A soft rubber cuff in a pool cleaner is pushed over a 28 mm plastic pipe with a 30 mm barb, and something must keep it from creeping off as the pipe is tugged with about 18 N several times a second. The cuff has an outside groove behind the barb, 32 mm in diameter and 6 mm wide, with a 33.4 mm soft lip on the pipe's side; whatever goes there arrives last, along the pipe, over two 31.4 mm collars. It works in chlorinated water inside a 48 mm bore, where water must still pass round it, and is taken off by hand when the rubber is changed; 20,000 a year.

The rubber is soft, so it needs a stiff hoop round it that doesn't rust. A plain closed ring of polypropylene does this and goes on without tools. It is injection moulded, parted round its middle.

The bore is 32 mm. It passes the 31.4 mm collars, pushes over the 33.4 mm lip as the rubber gives, and then fills the groove. There it stops the cuff from growing, so the cuff can't climb back over the 30 mm barb.

The ring is 6 mm wide to match the groove and 2.6 mm thick. That makes it 37.2 mm outside and leaves more than 5 mm all round for the water. Both ends of the bore flare by 0.6 mm, so it starts over the lip easily and can go on either way round.

The part in OpenSCAD (millimetres):

```openscad
// Retaining ring.

$fn = 96;

DIA_WALL = 2;
INNER_D = 28;
RING_W = 6;
RING_T = 2.6;

inner = INNER_D / 2 + DIA_WALL;

// points are (radius, height)
rotate_extrude()
    polygon([
        [inner, 0],
        [inner + 0.1, RING_W / 2 - 0.5],
        [inner + 0.6, RING_W / 2],
        [inner + RING_T - 0.1, RING_W / 2],
        [inner + RING_T, 0],
        [inner + RING_T - 0.1, -RING_W / 2],
        [inner + 0.6, -RING_W / 2],
        [inner + 0.1, 0.5 - RING_W / 2]
    ]);
```
